This latch holds a switch on the lower lip of a 35 mm DIN rail; a fixed hook takes the upper. Positions are mm below the rail recess's middle.

- Lip, on case floor: edge at 17.3, 1 thick.
- Case: grooves from 17.7 to its end at 45, 14 across and 2.8 deep, under feet 11.4 apart and 5.5 deep.
- Between them: a post at 31.2 to 33.2, 2.8 wide; end stops from 43.5, 3 to 4.8 off centre; all 2.9 high.
- Spring on the post: 3 across, 5 N at 11 long, 12 N at 8.2.

Slid down by hand, it must stay in. Pressing the case home opens it; a 0.6 x 3.5 blade past the case's end releases it within 20 N. A 100 N push up on the front, 60 mm out, pulls 170 N at the lip. -10 to +50 °C; V-0 wanted, live parts walled off. 100,000 a year.

The latch must slide easily and snap in once, so I chose acetal. It misses V-0, which I accept because a wall parts it from live parts. Injection moulding makes catch, runners, pawl and loop in one piece.

A 45 degree throat presses on the lip's edge and takes up play. The catch reaches 1.4 mm behind the lip and its face slopes 12 degrees, so a 170 N pull opens it with only 170 x tan 12° = 36 N. Spring and friction must hold that; to be tested. A ramp behind lets the lip push the latch down.

The runners have 0.2 mm play per side and stop after 2.8 mm, with the catch 0.4 mm clear of the recess.

The pawl, 8 mm long and 1.2 mm thick, bends 0.9 mm over the post: 1.5 x 1.2 x 0.9 / 8² = 2.5 % strain. It then props against the post's underside.

The loop's hole shows 1.1 mm below the case, enough for the 0.6 mm blade.

The model, in FreeCAD:

```python
"""Rail latch. Drawn in its place on the body, at rest. On a rail the wedge locks behind the lip, and the spring presses the throat on the lip's edge."""

import FreeCAD as App
import Part
from FreeCAD import Vector
from math import radians, sin, tan

WIDTH = 18
HEIGHT = 90
DRAFT = 0.5
RUN_PLAY = 0.2
WALL = 1.5
LEAD = 0.3                                      # chamfer of edges that must find their way in assembly
RECESS = 35.4
FLOOR = -5.5
WEDGE = tan(radians(12))                                # slope of the faces behind the rail's lips
GROOVE_OUT = 7
GROOVE_H = 2.8
POST_L = 2
POST_H = 2.9
EDGE_R = 0.4
TAB_W, TAB_END_W, TAB_T, TAB_OUT, TAB_R = 10.2, 8, 2.1, 2.4, 1.5
LOOP_W, LOOP_H, LOOP_BAR = 5.8, 3, 1.3
STROKE, CATCH_REACH, CATCH_L, CATCH_RAMP = 2.8, 2.4, 3.4, 2.5
CATCH_SLOT, CATCH_BITE = 1.3, 1.4                                           # room for the rail's lip at the tip, and the wedge's length
SPRING_L = 11
SPRING_ROOM = 3.6
PAWL_W, PAWL_T, PAWL_L, PAWL_BITE, SLIT = 2.2, 1.2, 8, 0.9, 1
LATCH_BACK = -0.2
ROOF_Y, RUNNER_Y, RUNNER_END = LATCH_BACK - TAB_T, FLOOR + GROOVE_H - RUN_PLAY, WALL + STROKE - HEIGHT / 2
CATCH_TIP = CATCH_REACH - RECESS / 2
SPRING_TOP = CATCH_TIP - CATCH_L - WALL
POST_TOP = SPRING_TOP - SPRING_L
LIFT = HEIGHT / 2 + TAB_OUT


def across(y, half, radii=(0, 0, 0, 0)):
    """A symmetric outline at this depth, from the (x, z) corners of its right half and their radii."""
    corners = [(Vector(x, y, z), r) for (x, z), r in zip(half, radii)]
    corners += [(Vector(-p.x, y, p.z), r) for p, r in reversed(corners)]
    bends = []
    for i, (p, r) in enumerate(corners):
        back = (corners[i - 1][0] - p).normalize()
        on = (corners[(i + 1) % len(corners)][0] - p).normalize()
        angle = back.getAngle(on) / 2
        middle = p + (back + on).normalize() * (r / sin(angle) - r)
        bends.append((p + back * (r / tan(angle)), middle, p + on * (r / tan(angle)), r))
    edges = []
    for i, (start, middle, end, r) in enumerate(bends):
        edges.append(Part.LineSegment(bends[i - 1][2], start).toShape())
        if r:
            edges.append(Part.Arc(start, middle, end).toShape())
    return Part.Wire(edges)


def drafted(outline, depth, draft):
    """A solid from the outline along y, narrower at its far end if the draft is positive."""
    far = outline.makeOffset2D(-abs(depth) * tan(radians(draft)), 2)
    return Part.makeLoft([outline, far.translated(Vector(0, depth, 0))], True, True)


def along(points, width):
    """A prism of this width about the middle, from its (y, z) corners."""
    corners = [Vector(-width / 2, y, z) for y, z in points]
    return Part.Face(Part.makePolygon(corners + corners[:1])).extrude(Vector(width, 0, 0))


front, top = FLOOR + RUN_PLAY, CATCH_TIP - CATCH_L
hump, pawl_tip, grip = SPRING_ROOM / 2 + WALL, POST_TOP - POST_L, FLOOR + CATCH_SLOT
throat, knee = CATCH_SLOT - CATCH_BITE * WEDGE, CATCH_TIP - CATCH_BITE

layers = []
for half, face in (GROOVE_OUT - RUN_PLAY, front), (hump, LATCH_BACK):                       # runners, and a hump over the spring
    outline = across(RUNNER_Y, [(half, RUNNER_END), (half, top), (TAB_W / 2, top), (TAB_W / 2, top + CATCH_L + 1)])
    layers.append(drafted(outline, face - RUNNER_Y, DRAFT))
latch = layers[0].fuse(layers[1])

# catch: throat, wedge, lead and ramp
latch = latch.cut(along([
    (FLOOR, knee - throat), (FLOOR + throat, knee), (grip - LEAD * WEDGE, CATCH_TIP - LEAD), (grip + LEAD, CATCH_TIP),
    (grip + 2 * LEAD, CATCH_TIP), (LATCH_BACK, CATCH_TIP - CATCH_RAMP), (LATCH_BACK, 0), (FLOOR, 0)], WIDTH))

# loop for a screwdriver
half = [(hump - LEAD, RUNNER_END + LEAD), (TAB_W / 2, RUNNER_END - WALL), (TAB_W / 2, 0.5 - HEIGHT / 2), (TAB_END_W / 2, -LIFT)]
tab = drafted(across(ROOF_Y, half, (0, 0, 0, TAB_R)), TAB_T, DRAFT)
half = [(LOOP_W / 2, LOOP_BAR - LIFT), (LOOP_W / 2, LOOP_BAR + LOOP_H - LIFT)]
tab = tab.cut(drafted(across(ROOF_Y, half, (EDGE_R, EDGE_R)), TAB_T, -DRAFT))
latch = latch.fuse(tab)

# room for the spring
half = [(SPRING_ROOM / 2, RUNNER_END), (SPRING_ROOM / 2, SPRING_TOP)]
latch = latch.cut(drafted(across(ROOF_Y, half), front - ROOF_Y, -DRAFT))

# The pawl rides over the spring post as the latch is pushed in, and then props against it as a strut
bite, root = FLOOR + POST_H - PAWL_BITE, pawl_tip - PAWL_L
half = [(SPRING_ROOM / 2, root), (SPRING_ROOM / 2, root + PAWL_L + SLIT)]
latch = latch.cut(drafted(across(ROOF_Y, half), TAB_T, -DRAFT))
pawl = along([
    (bite, pawl_tip), (ROOF_Y, root), (ROOF_Y, root - LEAD), (ROOF_Y + PAWL_T, root - LEAD), (ROOF_Y + PAWL_T, root),
    (bite + PAWL_T, pawl_tip)], PAWL_W)

result = latch.fuse(pawl).removeSplitter()
Part.show(result)
```
